A robot's shoulder reducer is open at its output side. This part closes it so the grease stays in, and lies between reducer and arm link. 240 a year, four in each robot.

Datum: the reducer's output face, plus outward. The face is 104 across, with a recess 84 wide and 3 deep. Twelve M5 screws on a 94 circle come through the link, then this part, into the reducer. A 3 mm dowel on the same circle, midway between two screws, sets the link's angle only; its position scatters by 0.1.

The link centres on this part, in a recess 104 wide and 2 deep with a 34 hole. Keep its seat within 5 of the datum.

From behind comes the motor shaft, 26 across, ending at the datum; a lip seal 26 × 34 × 4 runs on it. Free depth inside is 6, but 4.5 over the shaft's 28 shoulder and 4 over the end of the reducer's flexspline, 80 to 81.2 across. Through it passes a 22 × 19 cable tube, to be held here. The cable flexes as it leaves. Peak torque 200 N m; 322 if the brake slips.

Torque passes by friction, so the disc has only to be flat and clamped. Twelve M5 at about 10 kN give 12 × 10,000 × 0.15 × 0.047 = 846 N m, well over 322. A 3 mm flange of 6061 is enough, and everything but the holes is turned.

Behind the flange a pilot of 83.97 mm centres the disc in the reducer's recess. It is 2.2 long, so it presses a 1 mm O-ring to 0.8 in the 3 mm depth. Further in, a 34 mm bore holds the lip seal. Together they close the grease room.

The rim, 103.94 mm, centres the link. The dowel's hole is 3.2 mm, so the pilot alone centres and the two cannot fight.

The cable tube is bonded in a seat 4 mm long. In front of it the bore narrows to the tube's own 19 mm and ends in a 2 mm radius, so the cable never meets an edge. The 27 mm nose round it passes the link's hole.

The model, in CadQuery:

```python
"""Shoulder output disc. Lies between reducer and link, under the output screws. It closes the grease room with an O-ring and a lip seal, and carries the cable tube behind a rounded mouth. The datum, the reducer's output face, lies at z = 46."""

import math
import cadquery as cq

SLIP = 0.03
LEAD_IN = 0.5
CLEARANCE = {2.5: 2.9, 3: 3.4, 4: 4.5, 5: 5.5, 6: 6.6, 8: 9, 12: 13.5}
DOWEL_CLEARANCE = 3.2  # in the output disc, which its pilot alone centres

tube_d, tube_wall = 22, 1.5
front_seal = (26, 34, 4)  # bore, outside, width
face = 49
spline_d = 104
flex_d = 80
out_pcd, out_m, out_screws = 94, 5, 12

DISC_H = 3
RECESS_H = 3
DISC_CORD = 1
SQUEEZE = 0.8
TUBE_SEAT, MOUTH_R = (-2, 2), 2  # in the output disc, from its face
DISC_PLAY = 0.06  # on the diameter of the output disc, whose recess in a link is milled

cable_d = tube_d - 2 * tube_wall
gear_face = face - DISC_H
recess_d = flex_d + 4


def broken(profile):
    """A profile of (r, z) or (r, z, chamfer) with its chamfers drawn."""
    points = []
    for before, here, after in zip(profile[-1:] + profile[:-1], profile, profile[1:] + profile[:1]):
        for other in (before, after) if len(here) > 2 else ():
            share = here[2] / math.dist(here[:2], other[:2])
            points.append((here[0] + (other[0] - here[0]) * share, here[1] + (other[1] - here[1]) * share))
        if len(here) == 2:
            points.append(here)
    return points


def disc_profile():
    """It ends in the two points of the mouth's radius."""
    rim, pilot, low = (spline_d - DISC_PLAY) / 2, (recess_d - SLIP) / 2, gear_face - front_seal[2]
    bore, tube, seal = cable_d / 2, tube_d / 2 + 0.05, front_seal[1] / 2
    start, stop = (face + z for z in TUBE_SEAT)
    gland = gear_face - RECESS_H + SQUEEZE * DISC_CORD
    top = stop + MOUTH_R + 0.5
    return [(tube + 2.5, top, LEAD_IN), (tube + 2.5, face), (rim, face, LEAD_IN), (rim, gear_face, 0.2), (pilot, gear_face), (pilot, gland, 0.2),
            (seal + 2, gland), (seal + 2, low, 0.3), (seal, low, LEAD_IN), (seal, gear_face), (seal - 2, gear_face), (seal - 2, start), (tube, start, 0.3),
            (tube, stop), (bore, stop), (bore, top - MOUTH_R), (bore + MOUTH_R, top)]


points = broken(disc_profile())
mouth_start, mouth_end = points[-2:]
mouth_mid = (mouth_end[0] - MOUTH_R * math.sqrt(0.5), mouth_start[1] + MOUTH_R * math.sqrt(0.5))
top_face = cq.Workplane("XY", origin=(0, 0, face))

result = (
    cq.Workplane("XZ")
    .polyline([mouth_end, *points[:-1]])
    .threePointArc(mouth_mid, mouth_end)
    .close()
    .revolve(360, (0, 0, 0), (0, 1, 0))
    .copyWorkplane(top_face)
    .polarArray(out_pcd / 2, 180 / out_screws, 360, out_screws)
    .hole(CLEARANCE[out_m])
    .copyWorkplane(top_face)
    .pushPoints([(out_pcd / 2, 0)])
    .hole(DOWEL_CLEARANCE)
)
```
